To limit how far a slide's middle member comes out, a stop on its 1.2 mm web must strike a pressed bridge on the fixed member. The web has a hollow 1.3 mm deep on that side, and the stop may not stand out of it, because a ball cage runs close by. Measured from the hollow's floor, the bridge stands between 0.2 and 1.4 mm. A pull of up to 200 N may arrive on one rail. The rail is used indoors, and 100,000 stops a year are needed.

The hollow leaves only 1.3 mm of height, so the head of a rivet makes the stop. It is cold headed from C10C wire, plated, and set through the web.

The head fills the hollow's full depth, 1.3 mm, without standing proud. Its edge is chamfered by 0.3 mm, so its straight side ends 1.0 mm from the web and meets the bridge over 0.8 mm. It is 7 mm in diameter: a wide seat on the web resists tipping when the bridge strikes its rim.

The pull acts about 0.6 mm from the web. On the 4 mm shank, 200 N gives 16 MPa in shear and about 19 MPa in bending, so there is ample reserve for a hard jerk. On the web's other side the tail is upset to 5.6 mm across and 0.6 mm high. No countersink is needed there, which leaves the full sheet thickness to bear on the shank.

CAD program (OpenSCAD, mm):

```openscad
// Stop rivet.

$fn = 96;

SHEET = 1.2;
HOLLOW = 1.3;
STOP_HEAD = 7;
RIVET_EDGE = 0.3;
STOP_RIVET = [4, STOP_HEAD, HOLLOW, 5.6, 0.6, SHEET];

d = STOP_RIVET[0];
head = STOP_RIVET[1];
head_height = STOP_RIVET[2];
tail = STOP_RIVET[3];
height = STOP_RIVET[4];
grip = STOP_RIVET[5];

// the web that it grips lies below z = 0
rotate_extrude()
    polygon([
        [0, head_height],
        [head / 2 - RIVET_EDGE, head_height],
        [head / 2, head_height - RIVET_EDGE],
        [head / 2, 0],
        [d / 2, 0],
        [d / 2, -grip],
        [tail / 2, -grip],
        [tail / 2, -grip - height],
        [0, -grip - height],
    ]);
```
